The last link of a finger needs its inner structure. Datum: the tip joint, x to the grip, y across, z to the fingertip.

- Joint: fork faces y ±5.15, 3 mm shaft, bushes 4.5 x 3 mm with 7 x 0.75 flanges. The link bends to 90° and must clear the fork's cheeks, which are round about the joint at 8.2 mm radius. At -1° the link must stop on a wall behind, top z -2, x -5.6 to -7.
- Two 0.5 mm tendons turn it at 5 mm radius, y ±2.3, with 34 N over their pretension at full grip. The one at y 2.3 comes over the front and ends behind an M2 adjuster in a square nut, 4 x 1.2 mm, at x -5, z 15.6. The other ends behind a 3.4 mm spring standing at x -5, z 14.5.
- Nail: face at x -4, screw at z 7.2, 2 mm dowel at x -1.9, z 11. Its boss for the screw reaches in to x -2.8 from z 5.7 to 9.5, its eye for the dowel to x 0 from z 9.25 to 12.75; both are 3 mm wide, centred on y 0.
- Rubber pad: from z 13 up. Touch film, 7.6 mm, centred at x 0.3, z 22.5, leads leaving sideways at z 14.

A knock pushes the pad back with 37 N at z 21. 90 a year.

One tendon has to cross from front to back through the body, which no straight drill can do. Sintered PA12 can hold that tunnel; the bush seats and dowel hole are then reamed.

The hub is 9.4 mm wide, with two grooves whose floors at 4.75 mm radius put the tendons at 5 mm. The front tendon goes over the drum and round a bend of 4 mm radius to a boss at the back, where a flat keeps the adjuster's nut from turning. A shelf beside it carries the spring. Both are reached by taking off the nail.

The knock gives 37 x 21 = 777 N mm. A heel across the hub takes it at a lever of about 6.2 mm, so 125 N. The two tendon grooves leave 7 mm of its width, so that is 125 / (1.3 x 7) = 14 MPa.

Above the boss, which ends at z 15.6, only a spade remains, 9.2 mm wide and reaching z 30.2, for the pad to wrap round. Its front slopes 15° and carries the film, with a channel below for the leads.

The model, in CadQuery:

```python
"""Tip core."""

from math import cos, radians, sin, sqrt
import cadquery as cq

CURL_STOP = -1
NUT_W = 4
NUT_T = 1.2
COUPLING_D = 0.5
COUPLING_R = 5
TIP_LANES = (-2.3, 2.3)
TIP_SPRING_D = 3.4
TIP_SPRING_Z = (14.5, 23.5)
TIP_BEND_R = 4
TIP_BEND_Z = 9.6
ADJUSTER_BOSS = (4.2, 15.6)
ADJUSTER_D = 2
BUSH_D = 4.5
FLANGE_D = 7
FLANGE_T = 0.75
BUSH_SEAT, END_PLAY = BUSH_D - 0.1, 0.2  # a press fit in nylon; from a flange to the cheek that it runs on
MIDDLE_THICK = 8.2
TIP_TONGUE = 4.7
PLAY = 0.3
TIP_FORK = TIP_TONGUE + 0.45
TIP_SHOULDER = (-5.6, -2)
NAIL_X = (-8.4, -4)
TIP_HALF = 8.8
TIP_HUB_R = 6.5
PAD_ROWS = [(13, 7.3, 9.1), (17, 7.8, 9.1), (21, 7.6, 9), (25, 6.4, 8.6), (28, 4.5, 7.6), (30.5, 2, 6.1), (32.3, -0.6, 4.2), (33.4, -2.8, 1.9)]  # z, front, half width
SPADE_HALF, SPADE_TOP = 4.6, 30.2
TOUCH_AT = (0.3, 0, 22.5)
TOUCH_TILT = 15
TIP_SCREW_Z = 7.2
TIP_DOWEL = (-1.9, 11)
LEAD_X = 0.35
LEAD_Z = 14
SIDES = (-1, 1)
FAR = 60


def both(half):
    return -half, half


def slab(x, y, z):
    """A block between two values on each axis."""
    size = abs(x[1] - x[0]), abs(y[1] - y[0]), abs(z[1] - z[0])
    return cq.Workplane("XY").box(*size, centered=False).translate((min(x), min(y), min(z)))


def rod(d, start, end):
    way = cq.Vector(*end) - cq.Vector(*start)
    return cq.Workplane(cq.Plane(origin=start, normal=way)).circle(d / 2).extrude(way.Length)


def disc(radius, y, half):
    """A disc round the joint's axis, with its middle at y."""
    return cq.Workplane("XZ", origin=(0, y + half, 0)).circle(radius).extrude(2 * half)


def knuckle_relief(body, tongue, radius, back):
    """Clears a link beside its tongue for the fork that it turns in."""
    # in front the relief is one straight step, high enough for the full bend
    for s in SIDES:
        relief = (
            cq.Workplane("XZ", origin=(0, s * tongue, 0))
            .moveTo(-FAR, -FAR)
            .lineTo(FAR, -FAR)
            .lineTo(FAR, radius)
            .lineTo(0, radius)
            .threePointArc((-radius * sin(radians(45)), radius * cos(radians(45))), (-sqrt(radius**2 - back**2), back))
            .lineTo(-FAR, back)
            .close()
            .extrude(-s * FAR)
        )
        body = body.cut(relief)
    return body


def flange_floor(fork):
    return fork - END_PLAY - FLANGE_T


def bush_seats(body, fork, lead=0.3):
    """In both faces of a link's hub: a bush's seat, and a recess from which its flange stands out toward the fork."""
    floor, r = flange_floor(fork), BUSH_SEAT / 2
    for s in SIDES:
        body = body.cut(rod(FLANGE_D + 0.2, (0, s * floor, 0), (0, s * fork, 0)))
    seats = (
        cq.Workplane("XY")
        .polyline([(0, -floor), (r + lead, -floor), (r, lead - floor), (r, floor - lead), (r + lead, floor), (0, floor)])
        .close()
        .revolve(360, (0, 0), (0, 1))
    )
    return body.cut(seats)


def touch_plane():
    """The spade's sloping face, under the touch sensor."""
    return cq.Plane(origin=TOUCH_AT, xDir=(0, 1, 0), normal=(cos(radians(TOUCH_TILT)), 0, sin(radians(TOUCH_TILT))))


def spade(back):
    body = (
        cq.Workplane("YZ", origin=(back, 0, 0))
        .center(0, SPADE_TOP / 2 + 3)
        .slot2D(SPADE_TOP - 6, 2 * SPADE_HALF, 90)
        .extrude(TIP_HUB_R - back)
    )
    return body.cut(cq.Workplane(touch_plane()).rect(2 * FAR, 2 * FAR).extrude(FAR))


pad_z, back, clear, floor = PAD_ROWS[0][0], NAIL_X[1], MIDDLE_THICK + 0.4, COUPLING_R - COUPLING_D / 2
blade, (stop_x, stop_z), (rear, front), bend = spade(back), TIP_SHOULDER, TIP_LANES, (TIP_BEND_R - COUPLING_R, TIP_BEND_Z)

core = (
    cq.Workplane("XY")
    .center(back - 0.4, 0)
    .rect(2 * (TIP_HUB_R - back + 0.4), 2 * TIP_HALF)
    .extrude(LEAD_Z + 0.75)
    .edges("|Z")
    .fillet(6.4)
    .cut(slab((-FAR, back), both(FAR), both(FAR)))
    .cut(slab((LEAD_X - 0.75, FAR), both(FAR), (pad_z, FAR)))
)
core = knuckle_relief(core, TIP_TONGUE, clear, 2.5)

# the hub is cut back underneath, and its heel stops on the middle core's wall
hub = (
    disc(TIP_HUB_R, 0, TIP_TONGUE)
    .union(slab((stop_x - 1.3, 0), both(TIP_TONGUE), (stop_z - 1, -PLAY)))
    .cut(slab((-FAR, 0), both(FAR), (-FAR, stop_z)).rotate((0, 0, 0), (0, -1, 0), CURL_STOP))
    .cut(slab(both(FAR), both(FAR), (-FAR, stop_x + 1.4)))
    .union(disc(-stop_x, 0, TIP_TONGUE))
    .union(slab((back, TIP_HUB_R), both(TIP_TONGUE), (0, clear + 0.6)))
)
core = core.union(hub).union(blade)

# a groove for each coupling tendon; the front one goes over the drum, through a tunnel and round a wide bend to the back
for lane in TIP_LANES:
    width = (lane - 0.6, lane + 0.6)
    groove = (
        disc(COUPLING_R + 0.8, lane, 0.6)
        .union(slab(both(FAR), width, (-FAR, 4)))
        .union(slab((-FAR, 0 if lane == front else -1), width, (0, TIP_BEND_Z if lane == front else COUPLING_R + 0.5)))
        .cut(disc(floor, lane, 1))
    )
    core = core.cut(groove)
core = core.union(rod(2 * TIP_BEND_R - COUPLING_D, (bend[0], front - 0.6, bend[1]), (bend[0], front + 0.6, bend[1])))

# both run on under the nail: the back one through a shelf and the spring that keeps them taut, the front one through the adjuster that sets the tip's angle
low, (boss, top) = TIP_SPRING_Z[0], ADJUSTER_BOSS
core = (
    core.union(slab((-COUPLING_R - 1.8, back), (rear - 1.9, front), (low - 1.4, low)))
    .cut(rod(1, (-COUPLING_R, rear, low - 2), (-COUPLING_R, rear, low)))
    .cut(rod(TIP_SPRING_D + 0.4, (-COUPLING_R, rear, low), (-COUPLING_R, rear, FAR)))
    .union(rod(boss, (-COUPLING_R, front, low - 1.4), (-COUPLING_R, front, top)))
    .cut(rod(boss, (-COUPLING_R, front, top), (-COUPLING_R, front, FAR)))
    .cut(rod(ADJUSTER_D + 0.2, (-COUPLING_R, front, low - 1.4), (-COUPLING_R, front, top)))
)
# the adjuster's nut lies on the boss, and a flat keeps it from turning
core = core.cut(slab((-FAR, NUT_W / 2 + 0.15 - COUPLING_R), (front - NUT_W / 2 - 0.15, FAR), (top, top + NUT_T + PLAY)))

# rooms for the nail's boss and eye
core = (
    core.cut(slab((-FAR, -1), both(1.7), (COUPLING_R + 0.4, TIP_DOWEL[1] + 1.9)))
    .cut(slab((-FAR, TIP_DOWEL[0] + 2.1), both(1.7), (TIP_DOWEL[1] - 1.9, TIP_DOWEL[1] + 1.9)))
    .cut(rod(1.9, (FAR, 0, TIP_SCREW_Z), (-FAR, 0, TIP_SCREW_Z)))
)
core = bush_seats(core, TIP_FORK)
core = core.cut(rod(2, (TIP_DOWEL[0], -FAR, TIP_DOWEL[1]), (TIP_DOWEL[0], FAR, TIP_DOWEL[1])))

# ways of the touch sensor's leads
core = core.cut(slab((LEAD_X - 0.75, FAR), both(SPADE_HALF), (pad_z, LEAD_Z + 0.8)))
leads = (
    cq.Workplane("YZ", origin=(LEAD_X - 0.75, 0, 0))
    .polyline([(-4.4, LEAD_Z), (4.4, LEAD_Z), (1.5, LEAD_Z + 4), (1.5, TOUCH_AT[2] - 3.4), (-1.5, TOUCH_AT[2] - 3.4), (-1.5, LEAD_Z + 4)])
    .close()
    .extrude(FAR)
)

result = core.cut(leads)
```
